We need 3,000 bladed discs a year, two for each turbomolecular pump. They are the last two bladed rows, where the gas is densest, so compression matters more than pumping speed.

Take the disc's lower end as zero. It slides up the shaft from below onto a 24.6 mm seat of 7075 aluminium and fills 10 mm of its length, between the rotor parts above and below. A fixed row reaches into the disc from the side: it lies between 1 and 5 mm, from 21 mm radius outward. The next fixed row starts at 11 mm. The surrounding wall has a radius of 64.8 mm.

The rotor turns at 60,000 rpm, clockwise seen from above, and drives nitrogen downward. Molecules move at about 475 m/s, so the tips should come near that. Expect up to 90 °C, in vacuum.

Tip speed comes first. A 128 mm disc reaches 0.064 x 6,283 = 402 m/s and leaves 0.8 mm to the wall.

Thirty blades slope at 20°, flat enough to favour compression, with their upper edges leading so that they strike gas downward. They are 0.8 mm thick and start at 46 mm radius. The mean stress at their roots is 2,810 x 6,283² x (0.064² - 0.046²) / 2 = 110 MPa, which suits 7075-T6.

The disc is turned, then milled on five axes. At the roots the blades stand 2π x 46 / 30 x sin 20° - 0.8 = 2.5 mm apart, and that limits the ball cutter.

Blades and web fill the top 4 mm. Below them a 40 mm collar, 6 mm high, sets the spacing and leaves 1 mm around the fixed row.

The 24.5 mm bore is 0.05 mm tight on the radius. It should open by 0.02 to 0.04 mm at speed, an estimate still to be tested, and so keep its grip. A 0.5 mm chamfer at the top leads it onto the seat.

The part in build123d (millimetres):

```python
"""Lower rotor disc."""

from collections import namedtuple
from math import cos, radians, sin, tan
from build123d import *

BORE_R = 69
SLIP = 0.04
Stage = namedtuple("Stage", "blades angle height thick root collar bore slot vanes vane_angle")
LOWER = Stage(blades=30, angle=20, height=4, thick=0.8, root=46, collar=20, bore=12.25, slot=6, vanes=16, vane_angle=20)
MIDDLE = Stage(blades=28, angle=30, height=6, thick=1, root=38, collar=20, bore=12.5, slot=7, vanes=18, vane_angle=30)
INLET = Stage(blades=24, angle=45, height=10, thick=0.9, root=32, collar=28, bore=20, slot=8, vanes=20, vane_angle=40)
TIP_R = 64
LEAD_IN = 0.5
SPACER_R = 64.8
SPACER_STEP = 67.5
SPACER_LIP = 2
SHEET, WEB, SLIT, VANE_TIP, VANE_MARGIN, BEND_R, BEND_K = 0.5, 1.2, 0.6, 63, 1.5, 0.5, 0.38
STATOR_R, SPLIT = SPACER_STEP - 0.2, 0.1
BASED = (Align.CENTER, Align.CENTER, Align.MIN)


def outline(corners):
    """The face inside these corners."""
    with BuildSketch() as sketch:
        with BuildLine():
            Polyline([c[:2] for c in corners], close=True)
        make_face()
        for x, y, radius in (c for c in corners if len(c) == 3):
            fillet(sketch.vertices().sort_by_distance((x, y, 0))[0], radius)
    return sketch.face()


def section(outside, inside=0):
    """Half the section of a turned piece; inside is a profile or the radius of a plain bore."""
    if not isinstance(inside, list):
        inside = [(inside, outside[0][1]), (inside, outside[-1][1])]
    return Plane.XZ * outline([*outside, *inside[::-1]])


def make_turned(outside, inside=0):
    with BuildPart() as part:
        revolve(section(outside, inside))
    return part.part


def disc_blank(stage):
    return [(stage.collar, 0), (stage.collar, stage.slot, 1), (TIP_R, stage.slot), (TIP_R, stage.slot + stage.height)]


def disc_bore(stage):
    top = stage.slot + stage.height
    return [(stage.bore, 0), (stage.bore, top - LEAD_IN), (stage.bore + LEAD_IN, top)]


def make_rotor_disc(stage):
    with BuildPart() as blade:
        with BuildSketch(Plane.YZ.offset(stage.root - 2)):
            with Locations((0, stage.slot + stage.height / 2)):
                Rectangle(stage.height / sin(radians(stage.angle)), stage.thick, rotation=-stage.angle)
        extrude(amount=TIP_R - stage.root + 3)
    with BuildPart() as part:
        Cylinder(stage.root, stage.slot + stage.height, align=BASED)
        with PolarLocations(0, stage.blades):
            add(blade.part)
        revolve(section(disc_blank(stage), disc_bore(stage)), mode=Mode.INTERSECT)
    return part.part


def vane_pitch(stage):
    return (180 - 2 * VANE_MARGIN) / stage.vanes


def vane_outline(stage, inset):
    """A stator's window beside the web along +x; set in by the slit, the flat vane in it."""
    pitch = radians(vane_pitch(stage))
    inner, outer = stage.root + inset, VANE_TIP - inset
    far = [(x, x * tan(pitch) - (WEB / 2 + inset) / cos(pitch)) for x in (outer, inner)]
    return [(outer, WEB / 2), *far, (inner, WEB / 2)]


def bend_allowance(stage):
    return radians(stage.vane_angle) * (BEND_R + BEND_K * SHEET)


def make_stator_half(stage):
    # Vanes are bent up from radial webs instead of twisted
    hinge = Axis((0, WEB / 2, SHEET + BEND_R), (1, 0, 0))
    leaf = [(x, max(y - bend_allowance(stage), WEB / 2)) for x, y in vane_outline(stage, SLIT)]
    with BuildPart() as vane:
        flat = extrude(outline(leaf), SHEET, dir=(0, 0, 1), mode=Mode.PRIVATE)
        revolve(flat.faces().sort_by(Axis.Y)[0], hinge, stage.vane_angle)
        add(flat.rotate(hinge, stage.vane_angle))
    pattern = (0, stage.vanes, VANE_MARGIN, 180 - 2 * VANE_MARGIN)
    opening = outline(vane_outline(stage, 0))
    with BuildPart() as part:
        with BuildSketch():
            Circle(STATOR_R)
            Circle(stage.collar + 1, mode=Mode.SUBTRACT)
            split(bisect_by=Plane.ZX.offset(SPLIT))
            with PolarLocations(*pattern):
                add(opening, mode=Mode.SUBTRACT)
        extrude(amount=SHEET)
        with PolarLocations(*pattern):
            add(vane.part)
    return part.part


def spacer_profiles(stage):
    """The ring bears on a stator at z = 0; its lip goes over the halves and the ring below."""
    top = stage.slot + stage.height - SHEET
    return ([(BORE_R - SLIP, -SPACER_LIP), (BORE_R - SLIP, top - SPACER_LIP), (SPACER_STEP - 0.1, top - SPACER_LIP), (SPACER_STEP - 0.1, top)],
            [(SPACER_STEP, -SPACER_LIP), (SPACER_STEP, 0), (SPACER_R, 0), (SPACER_R, top)])


def make_spacer(stage):
    return make_turned(*spacer_profiles(stage))


discs, stators, spacers = ({s: make(s) for s in (LOWER, MIDDLE, INLET)} for make in (make_rotor_disc, make_stator_half, make_spacer))

result = discs[LOWER]
```
